This is the removable end wall of the guard over a 500 mm stone saw blade; it comes off at each blade change. Measured from the blade's axis, the guard's rim runs outside from 330 mm to either side, 15 mm up, to 140 mm up, then slopes in to ±130 mm at 365 mm and closes across the top. It is open below. Inside the rim, M6 threads wait at ±316, 105 and ±90, 351 mm. Turning spacers 148 mm across end just behind the wall's plane, and the shaft with its nut sticks out through it. A broken blade tooth, 12 × 4.6 mm and 18 g, may fly at 38 m/s. Water and grit strike it constantly. Make 40 a year.

The wall must be light enough to lift off by hand, yet stop a thrown tooth. That tooth carries 0.5 × 0.018 × 38² = 13 J. Punching its 33 mm outline through 3 mm of soft steel takes roughly 33 × 3 × 240 N over half the thickness, or 36 J. So 3 mm DC01 sheet is chosen; a real hit is still to be tested.

The sheet is laser-cut to the rim's outline and stays flat, so no fold is needed. Upper corners are rounded 6 mm to follow the folded rim. Powder coating keeps off rust.

An arc of 80 mm radius about the axis is cut out of the lower edge. It leaves 6 mm round the spacers and lets the nut be reached with the door on.

Four 6.6 mm holes match the threads. Four screws are all that a blade change has to undo here.

The model, in CadQuery:

```python
"""Guard door."""

import cadquery as cq

CLEAR = {4: 4.5, 5: 5.5, 6: 6.6, 8: 9, 10: 11, 12: 13.5, 16: 17.5, 20: 22}  # ISO 273 medium


def grid(xs, ys):
    return [(x, y) for x in xs for y in ys]


def both(value):
    return (-value, value)


SPACER_D = 150
GUARD_T = 3
GUARD_HALF = 330
GUARD_LOW = 15
GUARD_KNEE = 140
GUARD_LINE = [(-GUARD_HALF, GUARD_LOW), (-GUARD_HALF, GUARD_KNEE), (-130, 365), (130, 365), (GUARD_HALF, GUARD_KNEE), (GUARD_HALF, GUARD_LOW)]
LUG = 22
GUARD_LUGS = [*grid(both(GUARD_HALF - GUARD_T - LUG / 2), (105,)), *grid(both(90), (GUARD_LINE[2][1] - GUARD_T - LUG / 2,))]

points = GUARD_LUGS
size = 6

plate = (
    cq.Workplane("XY")
    .polyline(GUARD_LINE)
    .close()
    .extrude(GUARD_T)
    .edges("|Z and (not <Y)")
    .fillet(2 * GUARD_T)
    .cut(cq.Workplane("XY").circle(SPACER_D / 2 + 5).extrude(GUARD_T))
    .pushPoints(points)
    .circle(CLEAR[size] / 2)
    .cutBlind(GUARD_T)
)

result = plate
```
